A pool cleaner stands on this pad, which also keeps a turning disc on the rigid foot above. Heights count from the floor, radii from the foot's vertical axis.

Requirements:
- The foot ends in six legs, each spanning about 30°, the first centred 30° from the x axis. They lie between radii 48.5 and 51.75 mm and end at height 7. Between them the foot's neck, on which the disc turns, ends at height 15.2 and rests on the pad's top.
- Each leg has an outer groove down to radius 50.15, with a square shoulder at height 9.9. The groove is full depth up to 11.1 and runs out at 13.4.
- The disc's hub, with a bore of 105 mm, has its underside at height 15.5. It must turn freely and not drop off.
- Water and debris of up to 10 mm must reach the middle from all sides.
- When the cleaner is hauled off the floor, 57 N passes from the legs through the pad to the disc, mostly at one side.
- The owner changes it by hand.
- Sand, chlorine, rough floors. 30,000 a year, plus spares.

It has to grip, wear slowly and stretch over the legs by hand, so it is moulded in TPU.

Six hollow treads take the legs. Each has a 3 mm sole, and a lip that reaches 1.6 mm inward over the leg's square shoulder. The 57 N bears on about 163 × 1.6 mm of lip, or 0.22 MPa on average and about twice that at the loaded side. A soft lip may still peel before it crushes, so the pull needs a test.

Between the treads run six arched channels, 20 mm wide at the roof and 12.7 mm high, which pass 10 mm debris with room to spare. Their sides lean 5°, so they are wider at the floor. They lead to a mouth 66 mm across.

The top is a flat ring out to 60 mm radius. It covers the disc's hub by 7.5 mm and lies 0.3 mm below it, so that the disc turns freely.

Sole and channels lie in the cavity; the core forms the pockets, and the soft lips strip off it without slides.

The model, in FreeCAD:

```python
"""Foot pad. The sole, and the lower flank of the disc's groove. What is up to 12 across reaches the mouth between the treads"""

import math
import FreeCAD as App
import Part
from FreeCAD import Vector

NECK_R, NECK_Z, NECK_T = 51.75, 7, 3.3  # the disc's journal
PAD_LIP, PAD_LIP_Z, PAD_LIP_H = 1.6, 10, 3.4  # hooks over a square shoulder
PAD_R, PAD_MOUTH_R, PAD_T, PAD_TOP = 60, 33, 2.5, 15.2
CHANNELS, CHANNEL_W, TREAD_DRAFT, SOLE_T = 6, 20, 5, 3  # the channels' openings come to 1,600 mm2 in all
CHANNEL_H = PAD_TOP - PAD_T


def tan(degrees):
    return math.tan(math.radians(degrees))


def outline(*points):
    """A face through the points, in the order given."""
    return Part.Face(Part.makePolygon([*points, points[0]]))


def turned(*points):
    """A solid of revolution about z through (radius, z) points."""
    face = outline(*[Vector(r, 0, z) for r, z in points])
    return face.revolve(Vector(0, 0, 0), Vector(0, 0, 1), 360)


def channels(grow=0, top=CHANNEL_H):
    """The arched ways under the pad, wider by grow on each side"""
    half = lambda z: CHANNEL_W / 2 + grow + (CHANNEL_H - z) * tan(TREAD_DRAFT)
    x = PAD_MOUTH_R - 8
    arch = outline(Vector(x, -half(-1), -1), Vector(x, half(-1), -1), Vector(x, half(top), top), Vector(x, -half(top), top))
    way = arch.extrude(Vector(PAD_R - PAD_MOUTH_R + 10, 0, 0))
    if not grow:
        edges = [e for e in way.Edges if abs(e.CenterOfMass.z - top) < 0.01 and abs(e.CenterOfMass.y) > 1]
        way = way.makeFillet(1.5, edges)
    return [way.rotated(Vector(0, 0, 0), Vector(0, 0, 1), k * 360 / CHANNELS) for k in range(CHANNELS)]


def tread_pockets():
    """The treads are hollow; each takes a leg of the foot, and hooks over its shoulder"""
    pockets = turned((PAD_MOUTH_R + PAD_T + 1.1, SOLE_T), (NECK_R - 0.5, SOLE_T), (NECK_R, NECK_Z), (NECK_R, PAD_LIP_Z), (NECK_R - PAD_LIP, PAD_LIP_Z), (NECK_R - PAD_LIP, PAD_LIP_Z + 1),
                     (NECK_R, PAD_LIP_Z + PAD_LIP_H), (NECK_R + 0.7, PAD_TOP), (PAD_MOUTH_R + PAD_T, PAD_TOP))
    return pockets.cut(channels(PAD_T, PAD_TOP + 1))


wall_r = NECK_R + NECK_T
pad = turned((PAD_MOUTH_R + 1.3, 0), (wall_r - 2.4, 0), (wall_r - 1.1, 1.5), (wall_r, CHANNEL_H - 0.2), (PAD_R - 0.1, CHANNEL_H - 0.2), (PAD_R, PAD_TOP), (PAD_MOUTH_R, PAD_TOP))
pad = pad.cut(channels())
pad = pad.cut(tread_pockets())

result = pad.removeSplitter()
Part.show(result)
```
